- Removable half of a clamp that holds a robot's cable conduit where it enters a link.
- Datum: the conduit's axis, on the plane where the two halves meet; z along the conduit from the link's face.
- Conduit: 40 mm corrugated. A slit rubber insert surrounds it, 46.8 mm outside and 13 mm long, starting at z = 0. It must be squeezed by about 0.4 mm all round and must not slip out outward.
- Fixed half: M5 threads at 30 mm each side of the axis, z = 8, with room for 10 mm of screw. The screws are 25 mm long.
- Room in the link: 84 mm wide, 30 mm from the meeting plane.
- The moving arm tugs the conduit with up to 200 N.
- 1,200 a year.

Splitting the clamp lets the conduit be laid in with its plugs already fitted. This half is 82 × 29 mm and 16 mm thick, milled from 6061 flat bar in three set-ups; at this size that needs no casting tool.

A half-round recess of 46 mm diameter and 13 mm depth takes the insert. Pulled home, the halves squeeze the 46.8 mm rubber by 0.4 mm on each side. A 3 mm lip with a 41 mm opening remains in front: the conduit passes it, the rubber does not.

The two M5 screws go in square to the conduit. Their heads sit in 10 mm counterbores, 15 mm from the meeting plane, so a 25 mm screw leaves 10 mm for the thread. The screw holes stay more than 4 mm clear of the recess, and the counterbores keep 3 mm of wall on either side.

CAD program (CadQuery, mm):

```python
"""Holder cap."""

import cadquery as cq

LEAD = 0.5
CLEAR = {3: 3.4, 4: 4.5, 5: 5.5, 6: 6.6, 8: 9, 10: 11, 12: 13.5, 20: 22}
SINK = {3: 6.5, 4: 8, 5: 10, 6: 11, 8: 15, 12: 20}  # counterbores
HOLDER_W = 82
HOLDER_H = 58
HOLDER_T = 16
CONDUIT_D = 40
CAP_SCREW_X = 30
CAP_GRIP = 15
INSERT_D = 46
INSERT_L = 13


def seat(d, depth):
    """A fitting bore with its lead-in."""
    return (
        cq.Workplane("XZ")
        .polyline([(0, 0), (d / 2 + LEAD, 0), (d / 2, LEAD), (d / 2, depth), (0, depth)])
        .close()
        .revolve(360, (0, 0), (0, 1))
    )


def holder_half(side):
    """The outline of a holder (1) or of its cap (-1)."""
    return (
        cq.Workplane("XY", origin=(0, side * HOLDER_H / 4, 0))
        .rect(HOLDER_W, HOLDER_H / 2)
        .extrude(HOLDER_T)
        .edges("|Z")
        .edges(">Y" if side > 0 else "<Y")
        .fillet(8)
    )


def clamp_half(side):
    conduit = cq.Workplane("XY").circle((CONDUIT_D + 1) / 2).extrude(HOLDER_T)
    return holder_half(side).cut(conduit).cut(seat(INSERT_D, INSERT_L))


CAP_SCREWS = [(s * CAP_SCREW_X, HOLDER_T / 2) for s in (1, -1)]

cap = (
    clamp_half(-1)
    .copyWorkplane(cq.Workplane("XZ", origin=(0, -HOLDER_H / 2, 0)))
    .pushPoints(CAP_SCREWS)
    .cboreHole(CLEAR[5], SINK[5], HOLDER_H / 2 - CAP_GRIP)
)

result = cap
```
